A servo motor's encoder sits on the back of its rear bracket and needs a watertight cover that also holds the signal connector. Take the bracket's pad face as zero, rearward positive, in mm. The bracket offers a 71.96 mm spigot, 5 long, with an O-ring, and M4 threads at radius 44, at 45° and every 90° on. The encoder fills 64 mm diameter to 8 and 57 mm to 21; its plug and wiring reach 31. The connector points upward, centred at 24 and 15 to one side of the axis. It has a 21 mm square flange with 2.5 mm screws 15 apart, a gasket, and a 12 mm body that reaches 7 below the flange, its solder cups 10. The cover may reach 50 behind the pad. It meets coolant splash and knocks but carries no working load. 12,000 are made a year.

A cup with ears and a connector turret suits pressure die casting in A380, with a slide that draws upward and forms the turret, its bore and the gap between turret and flange, which would trap the rear half of the die. Walls run from about 2.6 to 2.9 mm, with 2 mm left where the turned mouth ends, and the end is 2.7 mm. The cup ends 36 mm behind the pad, which leaves the wiring room.

The mouth is turned to 72 mm with a lead-in chamfer, so it slides over the O-ring without cutting it. A flange 4 mm thick with four ears takes the M4 screws outside the seal.

The turret is 21 mm square, like the connector's flange, and is milled flat 41.5 mm above the axis for the gasket. Its bore is 14 mm at the top and narrows with draft, still clear of the 12 mm body. The M2.5 holes must be blind to keep water out. The two nearer the middle would break into the cup, so a rib inside the wall backs them.

The model, in CadQuery:

```python
"""Encoder cover. z runs along the shaft's axis and y up; the pad face lies at z = -117, and rearward is -z."""

import math
import cadquery as cq

STOCK = 0.6
DRAFT, CORE_DRAFT = 1, 2.5
LEAD, BLEND_R = 0.5, 0.8  # lead-in chamfers; inside corners of castings
PITCH = {2.5: 0.45, 3: 0.5, 4: 0.7, 5: 0.8}
CLEAR = {2.5: 2.9, 3: 3.4, 4: 4.5, 5: 5.5}
SPIGOT_L = 5
PAD_Z = -117
PAD_R, EAR_R, COVER_SCREW_R = 41, 5, 44
COVER_R, COVER_Z, COVER_EDGE_R = 37.5, -153, 2
COVER_WALL, COVER_SEAT_D, COVER_FLANGE_Z = 2.7, 72, -121
TURRET_W, TURRET_X, TURRET_Z, TURRET_TOP, TURRET_BORE = 21, 15, -141, 41.5, 14
SIGNAL_HOLES = 15


def polar(r, angle):
    return r * math.cos(math.radians(angle)), r * math.sin(math.radians(angle))


def circle_of(r, count, start=0):
    return [polar(r, start + 360 * k / count) for k in range(count)]


def square_of(pitch, x=0, y=0):
    return [(x + i * pitch / 2, y + j * pitch / 2) for i, j in ((1, 1), (-1, 1), (-1, -1), (1, -1))]


def lean(depth, angle=CORE_DRAFT):
    """How far a drafted wall leans over that depth."""
    return abs(depth) * math.tan(math.radians(angle))


COVER_HOLES = circle_of(COVER_SCREW_R, 4, 45)
TURRET_HOLES = square_of(SIGNAL_HOLES, TURRET_X, TURRET_Z)
TURRET_TAP = (2.5, 6.5, 9)
COVER_SEAT = [
    (COVER_SEAT_D / 2 + LEAD, PAD_Z),
    (COVER_SEAT_D / 2, PAD_Z - 1),
    (COVER_SEAT_D / 2, PAD_Z - SPIGOT_L - 0.5),
    (COVER_SEAT_D / 2 - 1, PAD_Z - SPIGOT_L - 1.5),
]


def section(points):
    """A half section through the axis from corners (r, z)."""
    return cq.Workplane("XZ").polyline(points).close()


def inside_cut(contour, way):
    """What the lathe takes out of a bore that is approached from the side way."""
    z = contour[0][1] + 2 * way
    return section([(0, z), (contour[0][0], z), *contour, (0, contour[-1][1])]).revolve()


def tapped(size, thread, depth):
    """A tapped hole below z = 0: the thread at its major diameter, then the tap drill."""
    r = (size - PITCH[size]) / 2
    return section(
        [(0, 0), (size / 2, 0), (size / 2, -thread), (r, -thread), (r, -depth), (0, -depth - 0.6 * r)]
    ).revolve()


def eared_plate(z, thickness):
    """The joint between bracket and cover: a disc with four ears that narrows rearward from z."""
    outline = (
        cq.Sketch()
        .circle(PAD_R)
        .push(COVER_HOLES)
        .circle(EAR_R)
        .reset()
        .clean()
        .vertices()
        .filter(lambda v: abs(math.hypot(v.X, v.Y) - PAD_R) < 0.01 and abs(v.Y) > 1)
        .fillet(2)
        .reset()
    )
    rearward = cq.Plane(origin=(0, 0, z), xDir=(1, 0, 0), normal=(0, 0, -1))
    return cq.Workplane(rearward).placeSketch(outline).extrude(thickness, taper=2 * DRAFT)


def turret_plane():
    """The top of the raw turret, looking down into the cover."""
    return cq.Workplane("XZ", origin=(TURRET_X, TURRET_TOP + STOCK, TURRET_Z))


def turret_core():
    return turret_plane().circle(TURRET_BORE / 2).extrude(17, taper=CORE_DRAFT)


def cover_room():
    face_z, floor_z, r = PAD_Z + STOCK, COVER_Z + COVER_WALL, COVER_SEAT_D / 2 - STOCK + 0.2
    return (
        section([(0, face_z), (r, face_z), (r - lean(face_z - floor_z, 1.7), floor_z), (0, floor_z)])
        .revolve()
        .edges("<Z")
        .fillet(1)
    )


def cover_casting():
    face_z = PAD_Z + STOCK
    casting = (
        section([(0, face_z), (COVER_R + lean(face_z - COVER_Z, DRAFT), face_z), (COVER_R, COVER_Z), (0, COVER_Z)])
        .revolve()
        .edges("<Z")
        .fillet(COVER_EDGE_R)
        .union(eared_plate(face_z, face_z - COVER_FLANGE_Z))
    )
    casting = (
        casting.edges()
        .filter(lambda e: abs(e.Center().z - COVER_FLANGE_Z) < 0.01)
        .sort(lambda e: e.Length())[-1]
        .fillet(BLEND_R)
    )
    # Turret for the encoder receptacle
    outline = cq.Sketch().rect(TURRET_W, TURRET_W).vertices().fillet(2).reset()
    turret = turret_plane().placeSketch(outline).extrude(16, taper=-1.3 * DRAFT)
    casting = casting.union(turret).cut(cover_room())
    # A rib inside keeps the two inner screw holes blind
    rib = (
        cq.Workplane("XY", origin=(TURRET_X - SIGNAL_HOLES / 2, COVER_R - 4, COVER_Z + 2))
        .circle(3.3)
        .extrude(TURRET_W - 0.5, taper=2 * DRAFT)
    )
    return casting.union(rib).cut(turret_core())


cover = (
    cover_casting()
    .cut(inside_cut([(COVER_SCREW_R + EAR_R + 1, PAD_Z), *COVER_SEAT], 1))
    .cut(cq.Workplane("XY", origin=(TURRET_X, TURRET_TOP + 1, TURRET_Z)).box(TURRET_W + 4, 2, TURRET_W + 4))
    .copyWorkplane(cq.Workplane("XY", origin=(0, 0, PAD_Z)))
    .pushPoints(COVER_HOLES)
    .hole(CLEAR[4])
)
hole = tapped(*TURRET_TAP).rotate((0, 0, 0), (1, 0, 0), -90)
for x, z in TURRET_HOLES:
    cover = cover.cut(hole.translate((x, TURRET_TOP, z)))

result = cover
```
